On the chain side of a bicycle's rear hub, this nut clamps the wheel bearing's inner ring and passes the skewer's force from the frame to the axle. Distances run outward from the washer that it tightens against.

- Washer: steel, 10.2 mm bore, 14.5 mm outside.
- Axle: M10 × 1, but a plain 9.99 mm journal for the first 1.5 mm.
- A hard grip ring, 18.5 mm outside, 13.00 mm bore and 2 mm thick, has its back face at 13.0 mm. Nut and ring are handled as one unit.
- A rubber lip with a 15.0 mm free bore runs on the nut from 1.8 to 2.6 mm and needs a 15.5 mm shaft. The nut is screwed in through it.
- The cassette sleeve's mouth is at 9 mm; a 17 mm cone spanner can only reach outside it.
- Skewer force 5 kN. Rain and mud.
- 50,000 a year.

The smallest face is the one on the washer, 74 mm² between the counterbore and the end cone. 5 kN on it is 68 MPa, which aluminium 6061-T6 carries, so there is no need for the mass of steel. The nut is turned from bar, tapped, milled and anodised against the wet.

The body is 18.5 mm, level with the grip ring. A spigot of 13.04 mm presses into the ring's bore; it is 1.5 mm long, so it stays 0.5 mm below the ring's gripping face.

Toward the bearing the nut narrows to a 15.5 mm nose for the seal. The nose ends in a cone down to 14.3 mm, smaller than the free lip, so the nut opens the lip as it goes in.

The first 3 mm is bored to 10.5 mm to clear the plain journal. Two flats, 17 mm apart, cover the outer 4.5 mm, of which the spanner can reach 4 mm.

The model, in CadQuery:

```python
"""Drive nut. Z = 0 is the shoulder against the grip ring, and Z runs inward to the washer's face at 13 mm."""

import cadquery as cq

WIDTH = 135
AXLE_D = 10
EDGE = 0.3  # edge break
BEARING_W = 8
DRIVE_STEP_X = -44
NUT_D, NUT_AF, FLAT_L = 18.5, 17, 4.5
RING_T = 2
SPIGOT_D = 13.04
SPIGOT_L = 1.5
NUT_NOSE_D = 15.5
NUT_NOSE_L = 4.5
WASHER_T = 0.5
NUT_BORE, NUT_BORE_L = 10.5, 3  # clears the axle's journal
NUT_X = WIDTH / 2 - RING_T
DRIVE_NUT_L = NUT_X + DRIVE_STEP_X - BEARING_W - WASHER_T
LIP_LEAD, LIP_LEAD_L = 0.6, 1.2  # cone on the nose that opens the lip

length = DRIVE_NUT_L

nut = (
    cq.Workplane("XZ")
    .moveTo(0, -SPIGOT_L)
    .lineTo(SPIGOT_D / 2 - 0.2, -SPIGOT_L)
    .lineTo(SPIGOT_D / 2, 0.2 - SPIGOT_L)
    .lineTo(SPIGOT_D / 2, 0)
    .lineTo(NUT_D / 2, 0)
    .lineTo(NUT_D / 2, length - NUT_NOSE_L - EDGE)
    .tangentArcPoint((-EDGE, EDGE))
    .lineTo(NUT_NOSE_D / 2 + 0.5, length - NUT_NOSE_L)
    .tangentArcPoint((-0.5, 0.5))
    .lineTo(NUT_NOSE_D / 2, length - LIP_LEAD_L)
    .lineTo(NUT_NOSE_D / 2 - LIP_LEAD, length)
    .lineTo(0, length)
    .close()
    .revolve(360, (0, 0, 0), (0, 1, 0))
    .faces(">Z")
    .workplane(origin=(0, 0, length))
    .cboreHole(AXLE_D, NUT_BORE, NUT_BORE_L)
)

# flats for a 17 mm cone spanner
flat_x = (NUT_AF + NUT_D) / 2
flats = (
    cq.Workplane("XY")
    .pushPoints([(-flat_x, 0), (flat_x, 0)])
    .box(NUT_D, NUT_D, FLAT_L, centered=(True, True, False))
)

result = nut.cut(flats)
```
